Bottles are pushed sideways off a chain onto this deck, four at a time, until eight stand ready to be lifted. Datum: x to the right from the row's middle, seen from the front, y forward from the chain's middle, z from the chain's top.

- The chain's edge is at y 41. The conveyor's side plate, from y 46 to 52, has its top at z -7.5 and supports the deck's rear.
- A table rail has its front face at y 350, with M6 threads at x -260 and 80, z -180.
- A gate 317 mm wide slides up and down between y 43 and 56, centred on x 0. Lowered, its top lies at z -0.6 and carries the bottles from the chain to the deck.
- Removable stops need M6 threads at x ±120, y 278; x 169.5, y 90 and 230; x -173, y 130 and 230.
- Eight bottles weigh 8.7 kg. They must slide across without tipping.
- Wet with product. 40 a year.

Bottles tip at an upward step, so the deck must lie just under the chain. A 6.35 mm plate resting on the side plate comes to 1.15 mm below the chain's top and 0.55 mm below the lowered gate, and its rear edge stops 2 mm from the chain.

The same thickness takes M6 threads for the stops, so they change over without loose nuts below. 304 suits the drips and slides well uncoated.

The front is folded down by 199 mm and screwed to the table rail's face. One piece thus makes deck and bracket, and the fold stiffens the front edge. The inside bend is two thicknesses, 12.7 mm.

A notch 320 mm wide and 13 mm deep in the rear edge lets the gate through. Outside it, the plate still rests on the conveyor at both ends. Outline, notch, slots and holes are laser-cut flat, then the plate is folded once.

The flange's two screws pass through upright slots, 6.6 by 14 mm, which give 4 mm of height either way, so that the deck comes down onto the side plate. Round 6.6 mm holes would give only 0.3 mm, less than the fold and the welded table can be out: a fold half a degree open lifts the rear edge by 2.7 mm, to 1.6 mm above the chain. At assembly, the deck is pushed down until its rear edge lies on the side plate, and the screws are tightened with the flange flat on the rail. The deck may then slope by the fold's half degree, which tips no bottle. It must not be levelled with shims behind the flange: half a degree there moves the deck 1.4 mm toward the chain, and the notch clears the gate by only 1 mm.

The model, in FreeCAD:

```python
"""Grouping plate. Its rear edge lies on the bottle conveyor's side plate, just under the chain's top, and is notched for the gate.
Stops and divider are screwed on, and are changed with the bottle's diameter.
Here y runs to the rear and z up from the floor: the row's middle is at x 60, the chain's middle at y 200 and its top at z 815."""

from math import sqrt
import FreeCAD as App
import Part
from FreeCAD import Vector


def around(middle, size):
    return middle - size / 2, middle + size / 2


HOOD_T = 2.28
T6 = 6.35
T19 = 19.05
CLEAR = {4: 4.5, 5: 5.5, 6: 6.6, 8: 9, 10: 11}
ARM_X = 60
BOTTLE_D = 80
CHAIN_W = 82.5
TRACK = 92
TRACK_OUT = TRACK / 2 + T6
SIDE_TOP = -7.5
BOTTLE_Y = 200
BOTTLE_TOP = 815
TABLE_Y = (-130, 450)
TABLE_TOP = 655
LEG = 40
PLATE_X, PLATE_SCREW_X, PLATE_Z, PLATE_EDGE = (-250, 260), (-200, 140), BOTTLE_TOP + SIDE_TOP + T6, BOTTLE_Y - CHAIN_W / 2 - 2
PLATE_SLOT = 14  # upright slots in the flange let the deck down onto the side plate
PUSH_STROKE = 150
PUSH_Y = 242.5
PICK_Y, ROW_X, POCKET_PLAY = PUSH_Y - PUSH_STROKE - BOTTLE_D, around(ARM_X, 4 * BOTTLE_D), 0.5  # pusher, stops and divider box the eight bottles in
FRONT_STOP_Y, FRONT_STOP_SCREWS, END_STOP_X, END_STOP_SCREWS = PICK_Y - BOTTLE_D - POCKET_PLAY - 10, (-60, 180), ROW_X[1] + T19 / 2, (-30, 110)
DIVIDER_SCREWS = [(ROW_X[0] - 13, y) for y in (-30, 70)]
GATE_T = HOOD_T
GATE_WEB = BOTTLE_Y - TRACK_OUT - 1


def block(x, y, z):
    """A box between two values of each coordinate."""
    return Part.makeBox(x[1] - x[0], y[1] - y[0], z[1] - z[0], Vector(x[0], y[0], z[0]))


def folded_plate():
    """The deck and its front flange, bent at an inner radius of two thicknesses."""
    def at(y, z):
        return Vector(PLATE_X[0], y, z)

    front, bottom = TABLE_FRONT - T6, TABLE_TOP - LEG
    inner, outer = 2 * T6, 3 * T6
    bend_y, bend_z = front + outer, PLATE_Z - outer
    k = 1 / sqrt(2)
    edges = [
        Part.LineSegment(at(PLATE_EDGE, PLATE_Z), at(bend_y, PLATE_Z)),
        Part.Arc(at(bend_y, PLATE_Z), at(bend_y - k * outer, bend_z + k * outer), at(front, bend_z)),
        Part.LineSegment(at(front, bend_z), at(front, bottom)),
        Part.LineSegment(at(front, bottom), at(TABLE_FRONT, bottom)),
        Part.LineSegment(at(TABLE_FRONT, bottom), at(TABLE_FRONT, bend_z)),
        Part.Arc(at(TABLE_FRONT, bend_z), at(bend_y - k * inner, bend_z + k * inner), at(bend_y, PLATE_Z - T6)),
        Part.LineSegment(at(bend_y, PLATE_Z - T6), at(PLATE_EDGE, PLATE_Z - T6)),
        Part.LineSegment(at(PLATE_EDGE, PLATE_Z - T6), at(PLATE_EDGE, PLATE_Z)),
    ]
    wire = Part.Wire([e.toShape() for e in edges])
    return Part.Face(wire).extrude(Vector(PLATE_X[1] - PLATE_X[0], 0, 0))


def upright_slot(x, z, length, width):
    """A slot through the flange, by its middle and overall length."""
    def at(dx, dz):
        return Vector(x + dx, TABLE_FRONT, z + dz)

    r, h = width / 2, (length - width) / 2
    edges = [
        Part.LineSegment(at(r, -h), at(r, h)),
        Part.Arc(at(r, h), at(0, h + r), at(-r, h)),
        Part.LineSegment(at(-r, h), at(-r, -h)),
        Part.Arc(at(-r, -h), at(0, -h - r), at(r, -h)),
    ]
    wire = Part.Wire([e.toShape() for e in edges])
    return Part.Face(wire).extrude(Vector(0, -T6, 0))


TABLE_FRONT = TABLE_Y[0] - LEG / 2

part = folded_plate()
part = part.cut(block(ROW_X, (GATE_WEB - GATE_T - 1, PLATE_EDGE), (PLATE_Z - T6, PLATE_Z)))
for x in PLATE_SCREW_X:
    part = part.cut(upright_slot(x, TABLE_TOP - LEG / 2, PLATE_SLOT, CLEAR[6]))
for x, y in [(x, FRONT_STOP_Y) for x in FRONT_STOP_SCREWS] + [(END_STOP_X, y) for y in END_STOP_SCREWS] + DIVIDER_SCREWS:
    part = part.cut(Part.makeCylinder(6 / 2, T6, Vector(x, y, PLATE_Z), Vector(0, 0, -1)))

result = part.removeSplitter()
Part.show(result)
```
